Each end of a helium vessel needs a closure that also carries a gas port; one design serves both ends. Distances run from the outside of the closed end, along the vessel's axis.

- The vessel's wall is a steel tube, 145 mm outside and 3 mm thick. Its end stands at 58 mm, and the joint to it is gas-tight for life.
- The port's round steel tail is 23 mm across, enters from the side at 43 mm, square to the axis, and must be joined gas-tight too. Its shoulder bears 76 mm from the axis.
- At the lower end, a foot with a 100 mm round hole touches the closure at 7.8 mm.
- Pressure: 28 bar in use, 40 bar at proof test.
- Room: 170 mm across, 85 mm deep.
- 6,000 a year.

A dished end carries 28 bar in thin sheet, so the cap is deep drawn from 3 mm steel. Its crown has a 140 mm outside radius, which meets the foot's hole at the given height. An 18 mm knuckle leads into a straight skirt 152 mm across.

The skirt's 146 mm bore slips over the tube with 1 mm of play and overlaps it by 15 mm, which makes the cap 73 mm deep. A fillet weld on the rim closes the joint without a machined fit.

The port hole is 23.2 mm and starts just 0.2 mm past the end of the knuckle, so it lies wholly in the straight skirt. It is pierced after drawing, which would otherwise pull it oval.

Hoop stress is 2.8 × 149 / 6 = 70 MPa. A bare hole raises that about 2.5 times, to 174 MPa, and to 248 MPa at proof. Mild steel yields at 235 MPa, and the knuckle bends under pressure too, so I use P355.

The model, in CadQuery:

```python
"""End cap."""

from math import asin, cos, sin, sqrt
import cadquery as cq

CAP_D, CAP_DEPTH = 152, 73
CROWN_R, KNUCKLE_R, CROWN_FLAT_D, FLAT_BLEND_R = 140, 18, 40, 60
WALL = 3
PORT_DROP = 43  # crown to port axis
CROWN_Z = sqrt(CROWN_R**2 - (CROWN_FLAT_D / 2) ** 2)  # from the flat to the crown's centre
TAIL_D = 23
TAIL_PLAY = 0.2


def dome(inset, depth):
    """The solid within a cap's surface, inset from its outside; crown down, on the origin."""
    crown, knuckle, centre_r = CROWN_R - inset, KNUCKLE_R - inset, CAP_D / 2 - KNUCKLE_R
    angle = asin(centre_r / (crown - knuckle))
    blend = (crown * sin(angle), CROWN_Z - crown * cos(angle))
    skirt = (centre_r + knuckle, CROWN_Z - (crown - knuckle) * cos(angle))

    # The arc between the flat and the crown is tangent to both
    flat_blend = FLAT_BLEND_R - inset
    rise = CROWN_Z - inset - flat_blend
    flat_r = sqrt((crown - flat_blend) ** 2 - rise**2)
    scale = crown / (crown - flat_blend)
    crown_start = (flat_r * scale, CROWN_Z - rise * scale)

    return (
        cq.Workplane("XZ")
        .moveTo(0, inset)
        .lineTo(flat_r, inset)
        .tangentArcPoint(crown_start, relative=False)
        .tangentArcPoint(blend, relative=False)
        .tangentArcPoint(skirt, relative=False)
        .lineTo(skirt[0], depth)
        .lineTo(0, depth)
        .close()
        .revolve(360, (0, 0, 0), (0, 1, 0))
    )


port = (
    cq.Workplane("YZ")
    .center(0, PORT_DROP)
    .circle((TAIL_D + TAIL_PLAY) / 2)
    .extrude(CAP_D)
)

result = dome(0, CAP_DEPTH).cut(dome(WALL, CAP_DEPTH)).cut(port)
```
